Four of these cubes, stacked end to end, form the middle of a toy's stamping arm. Each takes the previous piece's peg in one face and offers the same peg on the opposite face, 20 mm further on. The peg is 15.6 mm across and 18 mm long, straight for the first 2.6 mm and tapering by 1° beyond. The stack must hold while the arm's weight bends it with up to 70 N·mm and the hammer hits the floor, yet a child joins it with at most 30 N and pulls it apart again. With the hammer on the floor, a turning sleeve passes 11 mm from the stack's centreline; when the toy is picked up, the arm drops until the last cube rests on that sleeve. Light weight helps, as the arm is lifted by a gentle push. Yearly need: 200,000.

The cube is fixed at 20 mm, which keeps its sides 10 mm from the centreline and 1 mm clear of the sleeve while the hammer is on the floor. With the toy picked up, the last cube's flat side lies on the sleeve and stops the arm. The question is how the socket grips.

I use a square hollow with 1.3 mm walls and one thin rib in the middle of each. The ribs close to 15.4 mm near the mouth, 0.2 mm under the peg, where the open wall can spring. Further in they taper by 0.6° to the peg's 1°, so the grip fades to nothing at the bottom, where they only guide the peg and keep the stack straight. I estimate 14 to 18 N to join, but 0.1 mm of error could more than double that, so the ribs are the size to watch.

The material is PP, injection moulded, which takes repeated flexing. The hollow continues into the peg, so one core forms both. The peg's wall is 2.2 mm: at 15.6 mm outside and 11.2 mm inside, 70 N·mm gives 70 / 274 = 0.3 MPa. The socket is 18.3 mm deep, so the faces meet before the peg bottoms.

The model, in CadQuery:

```python
"""Block. Top-hole block: the socket opens at z = 0, opposite the peg."""

from math import radians, tan
import cadquery as cq

PITCH = 40
CUBE = 20
PEG_D = 15.6
PEG_L = 18
PEG_EDGE = 2.5
GRIP = 0.2  # interference on the peg's diameter; the socket's thin walls spring
GRIP_D = PEG_D - GRIP
GRIP_LAND = 2.6  # peg and ribs are straight to this depth, and taper beyond
GRIP_RIB_W = 1.2
LEAD_IN = 0.6
BREAK = 0.3  # a broken edge
WALL = 1.8
DRAFT = 0.7
SLANT = tan(radians(DRAFT))
PEG_DRAFT = 1
ROOT_R = 0.5  # in the corners of the square hollow
BLOCK_EDGE = 0.6
SOCKET_L = 18.3
BLOCK_WALL, BLOCK_PEG_WALL = 1.3, 2.2


def turned(points):
    """The profile (radius, height) revolved about Z."""
    return cq.Workplane("XZ").polyline(points).close().revolve(360, (0, 0), (0, 1))


def peg_radius(along):
    """A peg is straight at its root and has draft beyond."""
    return PEG_D / 2 - max(along - GRIP_LAND, 0) * tan(radians(PEG_DRAFT))


def rib_walls(start, end, width=GRIP_RIB_W):
    """Crossed walls through the Z axis, with draft from the height start to end; a core through their middle leaves ribs."""
    first, last = width / 2, width / 2 + abs(end - start) * SLANT
    section = [(-first, start), (first, start), (last, end), (-last, end)]
    walls = cq.Workplane("YZ").polyline(section).close().extrude(PITCH, both=True)
    return walls.union(cq.Workplane("XZ").polyline(section).close().extrude(PITCH, both=True))


def drafted_square(side, radius, height):
    """A square with rounded corners, raised with draft from z = 0 up."""
    outline = cq.Sketch().rect(side, side).vertices().fillet(radius)
    return cq.Workplane("XY").placeSketch(outline).extrude(height, taper=DRAFT)


def block_body(height):
    """A block's square body, with draft from z = 0 up."""
    return drafted_square(CUBE, BREAK + BLOCK_EDGE, height).faces(">Z").edges().fillet(BLOCK_EDGE)


def block_socket():
    """Cutter for a block's square hollow from z = 0 up. A rib on each wall grips the peg most near the mouth, where the wall springs; the grip fades to nothing at the bottom."""
    side, grip = CUBE - 2 * BLOCK_WALL, GRIP_D / 2
    core = turned([(0, 0), (grip + LEAD_IN, 0), (grip, LEAD_IN), (grip, GRIP_LAND), (peg_radius(SOCKET_L), SOCKET_L), (0, SOCKET_L)])
    return drafted_square(side, ROOT_R, SOCKET_L).cut(rib_walls(0, SOCKET_L)).union(core)


r, tip = PEG_D / 2, CUBE + PEG_L
peg = (
    turned([(0, CUBE), (r, CUBE), (r, CUBE + GRIP_LAND), (peg_radius(PEG_L), tip), (0, tip)])
    .faces(">Z").edges().fillet(PEG_EDGE)
)
peg_hollow = (
    turned([(0, SOCKET_L), (r - BLOCK_PEG_WALL, SOCKET_L), (r - BLOCK_PEG_WALL - BREAK, tip - WALL), (0, tip - WALL)])
    .faces(">Z").edges().fillet(1)
)

result = block_body(CUBE).union(peg).cut(block_socket()).cut(peg_hollow)
```
